Background: a removable side cover for the inner face of a left prosthetic knee and calf. It hides joints and screws and takes knocks.

Datum: tube axis at knee height; rear and inner side positive, mm.

- It lies over a smooth skin of rounded-square sections. Height: front/rear/half width. 34: −36/6/30; 27: −46/23/35; 15: −51/34/36; 0: −51/38/36; −15: −50/37/36; −33: −47/29/35; −52: −46/28/34; −78: −45/37/34; −100: −44/40/34; −125: −43/39/33; −155: −38/38/31; −188: −35/37/29; −204: −33/29/28; −212: −27/25/26.
- Two M2.5 screws enter from behind, against faces at x = 22: y 24, z −8; and y 26.4, z −150, in a pocket 14 high, open outward from y 22.9.
- The charger needs the rear clear to y = 17, from z −116 to −172.
- Nothing beyond y = 42.
- Rain, sweat; good appearance.
- 3,000 a year.

A visible, double-curved cover that gets knocked suits injection-moulded PC-ABS, which is tough and takes lacquer. The panel follows the skin 0.3 mm off it and is 1.7 mm thick, so it reaches only 38 mm from the middle.

No screw should show from the side. Two tabs therefore reach inward to the screw faces, each 12 mm high, 1.2 mm thick at the tip and up to 1.5 at the wall, with a flat seat and a 2.9 mm hole. Behind each hole a 5.4 mm passage lets the screw head and key in. It widens rearward by 0.6° so that its core can draw.

Raised seats, 1.5 mm thick, would stand 0.1 mm proud of the tabs on both faces, and would catch in the mould's inner half, which draws toward the tube. The passages therefore start at x = 23.3, where they cut a flat seat into the tab. The screws draw the tabs the last 0.1 mm onto their faces.

The panel wraps round the rear as far as y = 27 at the knee and about 20 beside the charger, which stays clear. Its outline has 1.5° of draft, at the top and bottom ends too, and widens outward, so that the mould's halves can part along its outer edge. A narrow flat on the rear rim, at x = 38.6, is where the gate is clipped.

The model, in CadQuery:

```python
"""Inner panel."""

import math

import cadquery as cq

SIDES = (-1, 1)


def sin(degrees):
    return math.sin(math.radians(degrees))


def cos(degrees):
    return math.cos(math.radians(degrees))


def tan(degrees):
    return math.tan(math.radians(degrees))


KNEE_X = 8
SHIN_ROWS = [(-212, -27, 25, 26, 3, 0), (-204, -33, 29, 28, 3.5, 0), (-188, -35, 37, 29, 4, 0), (-155, -38, 38, 31, 4, 0),
             (-125, -43, 39, 33, 4, 0), (-100, -44, 40, 34, 4, 0), (-78, -45, 37, 34, 4, 0), (-52, -46, 28, 34, 4, 0),
             (-33, -47, 29, 35, 4, 0), (-15, -50, 37, 36, 4, 0), (0, -51, 38, 36, 4, 0), (15, -51, 34, 36, 4, 0),
             (27, -46, 23, 35, 4, -5), (34, -36, 6, 30, 4, -12)]
COVER_WALL = 2
SEAM = 0.3
DRAFT, RIB_DRAFT, SHUT_OFF = 1.5, 0.6, 3  # degrees, on the mouldings' edges, on their ribs and bosses, and at the ends of the uncut body, which lie outside the panel's outline
PANEL_GATE_X = 38.6
CHEEK_R = 14
CHEEK_X = KNEE_X + CHEEK_R
FRAME_LOW = SHIN_ROWS[0][0]
PANEL_EDGE = [(9, FRAME_LOW + 0.5), (8, -136), (-20, -126), (-23, -70), (-22, -38), (-28, -10), (-25, 19), (-7, 33.5), (48, 33.5), (48, FRAME_LOW + 0.5)]
PANEL_Y = 32  # the edge has this outline here, and its draft to both sides
PANEL_RIM = [(27, 40), (27, -100), (21, -135), (16, -216)]  # how far a panel wraps round the back, y and z
CALF_SCREWS, CALF_X, CALF_BOSS = [(s * 26.4, -150) for s in SIDES], 20, COVER_WALL
PANEL_LUG_T, PANEL_LUG_H, LUG_EDGE, LUG_LENGTH, COVER_HOLE, COVER_SINK = 1.5, 12, 3.2, 16, 2.9, 5.4
PANEL_SEAT = 1.3  # from the screw's face to the seat under its head, which lies just below the tab's drafted rear face
PANEL_LUGS = [(CHEEK_X, 24, -8), (CALF_X + CALF_BOSS, *CALF_SCREWS[1])]  # x, y and z of the faces that the screws draw the tabs against


def ring_at(z, front, back, half, n, mid):
    """A level section, widest at x = mid. n: 2 gives an ellipse, 4 a rounded square."""
    halves = []
    for reach in (back - mid, front - mid):
        fine = [cq.Vector(mid + reach * round(sin(k / 2), 12) ** (2 / n), half * math.copysign(abs(cos(k / 2)) ** (2 / n), 180 - k), z) for k in range(361)]
        run = [0]
        for a, b in zip(fine, fine[1:]):
            run.append(run[-1] + (b - a).Length)
        spots = []
        for k in range(14):
            s = run[-1] * k / 14
            i = sum(r <= s for r in run) - 1
            spots.append(fine[i] + (fine[i + 1] - fine[i]) * ((s - run[i]) / (run[i + 1] - run[i])))
        halves.append(spots + [fine[-1]])
    points = halves[0][7:] + halves[1][-2::-1] + halves[0][1:7]
    return cq.Wire.assembleEdges([cq.Edge.makeSpline(points, periodic=True, parameters=list(range(len(points) + 1)))])


def even(rows, count):
    """Rows at even steps, on curves that pass through the given ones and never overshoot them."""
    steps = [math.hypot(b[0] - a[0], max(abs(v - u) for u, v in zip(a[1:4], b[1:4]))) for a, b in zip(rows, rows[1:])]
    rates = [[(v - u) / h for u, v in zip(a, b)] for a, b, h in zip(rows, rows[1:], steps)]
    slopes = [rates[0], *([2 * p * q / (p + q) if p * q > 0 else 0 for p, q in zip(a, b)] for a, b in zip(rates, rates[1:])), rates[-1]]
    out = []
    for i in range(count):
        s, k = i * sum(steps) / (count - 1), 0
        while k < len(steps) - 1 and s > steps[k]:
            s, k = s - steps[k], k + 1
        t, h = s / steps[k], steps[k]
        out.append([(1 + 2 * t) * (1 - t) ** 2 * a + t * (1 - t) ** 2 * h * p + t * t * (3 - 2 * t) * b + t * t * (t - 1) * h * q
                    for a, b, p, q in zip(rows[k], rows[k + 1], slopes[k], slopes[k + 1])])
    return out


def skin(rows, wall=0, ends=(0, 0), count=24):
    """A smooth solid through rows, a wall's thickness inside them; ends move its first and last row."""
    inset = []
    for k, row in enumerate(rows):
        a, b = rows[max(k - 1, 0)], rows[min(k + 1, len(rows) - 1)]
        sizes = (row[i] + way * wall * math.hypot(1, (b[i] - a[i]) / (b[0] - a[0])) for i, way in ((1, 1), (2, -1), (3, -1)))
        inset.append((row[0] + {0: ends[0], len(rows) - 1: ends[1]}.get(k, 0), *sizes, *row[4:]))
    return cq.Workplane(obj=cq.Solid.makeLoft([ring_at(*row) for row in even(inset, count)]))


def shin(wall=0):
    return skin(SHIN_ROWS, wall, (wall, -wall), 36)


def panel_body():
    low, high, lean = FRAME_LOW - COVER_WALL + SEAM, SHIN_ROWS[-1][0] + COVER_WALL - SEAM, 30 * tan(SHUT_OFF)
    room = (
        cq.Workplane("YZ", origin=(PANEL_GATE_X, 0, 0))
        .polyline([(15, low), (45, low + lean), (45, high - lean), (15, high)])
        .close()
        .extrude(-100)
    )
    return shin(-COVER_WALL).intersect(room)


def panel_extent():
    top = PANEL_Y + 10
    edge = cq.Wire.makePolygon([cq.Vector(x, top, z) for x, z in PANEL_EDGE[::-1]], close=True)
    edge = edge.fillet2D(22, [v for v in edge.Vertices() if -100 < v.Z < 40 and -40 < v.X < 0])
    edge = edge.fillet2D(4, [v for v in edge.Vertices() if -140 < v.Z < -120])
    outline = (
        cq.Workplane("XZ", origin=(0, top, 0))
        .add(edge)
        .toPending()
        .offset2D(10 * tan(DRAFT), "intersection")
        .extrude(PANEL_Y, taper=DRAFT)
    )
    rim = (
        cq.Workplane("YZ")
        .polyline([*PANEL_RIM, (50, PANEL_RIM[-1][1]), (50, PANEL_RIM[0][1])])
        .close()
        .extrude(60, both=True)
    )
    return outline.intersect(rim)


def panel_lug(x, y, z):
    """A drafted tab, with nothing raised on it that would catch in the mould."""
    return (
        cq.Workplane("XZ", origin=(x + PANEL_LUG_T / 2, y - LUG_EDGE + LUG_LENGTH, z))
        .rect(PANEL_LUG_T, PANEL_LUG_H + 2 * LUG_LENGTH * tan(RIB_DRAFT))
        .extrude(LUG_LENGTH, taper=RIB_DRAFT)
    )


def panel_hole(x, y, z):
    """For a screw and its head, from behind; the head's passage cuts a flat seat into the tab."""
    passage = cq.Solid.makeCone(
        COVER_SINK / 2, COVER_SINK / 2 + 30 * tan(RIB_DRAFT), 30,
        cq.Vector(x + PANEL_SEAT, y, z), cq.Vector(1, 0, 0),
    )
    return cq.Workplane("YZ", origin=(x, y, z)).circle(COVER_HOLE / 2).extrude(PANEL_LUG_T).union(cq.Workplane(obj=passage))


def make_inner_panel():
    # A cover is a body, cut to its extent, less the room inside it.
    panel = panel_body().intersect(panel_extent()).cut(shin(-SEAM))
    middle = shin(-COVER_WALL / 2)
    for at in PANEL_LUGS:
        panel = panel.union(panel_lug(*at).intersect(middle))
    for at in PANEL_LUGS:
        panel = panel.cut(panel_hole(*at))
    return panel


result = make_inner_panel()
```
